- Carries the main circuit board of a bench instrument, so that board and carrier go in as one unit. The board's sockets face openings in the rear wall.
- Datum: the rear wall's inner face, the floor's top face and the USB socket's centre line, seen from the rear. The wall is 2 mm steel, bent up from the floor with an inside radius of 2 mm.
- Board underside: 16 mm above the floor. Its five 3.2 mm holes lie 14.8 mm from the wall at 39 mm left and 46 mm right, and 82.8 mm from it at 67 mm left, 2 mm right and 71 mm right. The board is 1.6 mm thick. Its rear edge lies 1.8 mm from the wall between 38 mm left and 45 mm right, and 8.8 mm from it on either side of that.
- The sockets stand on the board from 31 mm left to 37 mm right, and reach within 0.2 mm of the wall.
- Pushing in the USB plug takes 20 N, 24 mm above the floor.
- Free floor: from 115 mm left to 100 mm right, 100 mm deep. The wall can be drilled beside the sockets.
- Dry interior, 5 to 40 °C. 2,000 a year.

Plugs push on the board, so its carrier is held at the wall they come through. I make an L of 1.2 mm DC01 steel, laser-cut, bent and zinc-plated, that lies on the floor and is screwed to the wall.

The sockets come within 0.2 mm of the wall, so no sheet fits between. The upright is therefore only 12 mm high and ends 4 mm below the board. Two tabs, 14 mm wide, rise from it beside the sockets, 48 mm left and 55 mm right.

Each tab holds a pressed-in M4 nut 17.5 mm above the floor. The USB plug pushes 6.6 mm higher, so its 20 N tips the tray with only 20 x 6.6 = 132 N mm, and the screws sit on both sides of it.

Five M3 standoffs are pressed in from below. Their heads are flush, so the tray lies flat, and their 16 mm length sets the board's height.

The part in FreeCAD (millimetres):

```python
"""Board tray, placed as in the instrument: x to the right seen from the rear, y inward from the rear, z up.

The brief's datum (USB centre line, wall's inner face, floor's top face) is at x = -77, y = 5.2, z = 21.
"""

import math

import FreeCAD as App
import Part
from FreeCAD import Vector

THICK, THIN = 2, 1.2
CHASSIS_Z = 19
FLOOR = CHASSIS_Z + THICK
DIMPLE_H = 2
REAR = THIN + DIMPLE_H  # outer face of the chassis' rear wall
PORT_SCREWS = [(-125, 38.5), (-22, 38.5)]
CLINCH_HOLE = 5.4
STANDOFF_M3_HOLE = 4.2
BOARD_Z = FLOOR + 16
BOARD_HOLES = [(-116, 20), (-31, 20), (-144, 88), (-6, 88), (-75, 88)]


def holes(points, d, axis):
    """Round holes along an axis: 12 to each side of the points."""
    return [Part.makeCylinder(d / 2, 24, p - axis * 12, axis) for p in points]


def block(xs, ys, zs):
    size = [abs(b - a) for a, b in (xs, ys, zs)]
    return Part.makeBox(*size, Vector(min(xs), min(ys), min(zs)))


def folded(points, t, x, length, radius):
    """Sheet of thickness t, bent once along a centre line of (y, z) points and drawn length along x."""
    (web, top), (_, low), (front, _) = points
    inner, outer = radius, radius + t
    # centre of the bend
    cy, cz = web + t / 2 + radius, low + t / 2 + radius

    def bend(r):
        k = r * math.sqrt(0.5)
        return Part.Arc(Vector(x, cy - r, cz), Vector(x, cy - k, cz - k), Vector(x, cy, cz - r)).toShape()

    wall = Part.makePolygon([
        Vector(x, cy - outer, cz),
        Vector(x, cy - outer, top),
        Vector(x, cy - inner, top),
        Vector(x, cy - inner, cz),
    ])
    floor = Part.makePolygon([
        Vector(x, cy, cz - inner),
        Vector(x, front, cz - inner),
        Vector(x, front, cz - outer),
        Vector(x, cy, cz - outer),
    ])
    section = Part.Wire(wall.Edges + [bend(inner)] + floor.Edges + [bend(outer)])
    return Part.Face(section).extrude(Vector(length, 0, 0))


web, low = REAR + THICK + THIN / 2, FLOOR + THIN / 2
tray = folded([(web, BOARD_Z - 4), (web, low), (96, low)], THIN, -152, 154, THICK)
tray = tray.multiFuse([
    block((x - 7, x + 7), (web - THIN / 2, web + THIN / 2), (BOARD_Z - 5, z + 7))
    for x, z in PORT_SCREWS
]).removeSplitter()
tray = tray.cut(
    holes([Vector(x, web, z) for x, z in PORT_SCREWS], CLINCH_HOLE, Vector(0, 1, 0))
    + holes([Vector(x, y, FLOOR) for x, y in BOARD_HOLES], STANDOFF_M3_HOLE, Vector(0, 0, 1))
)

result = tray
Part.show(result)
```
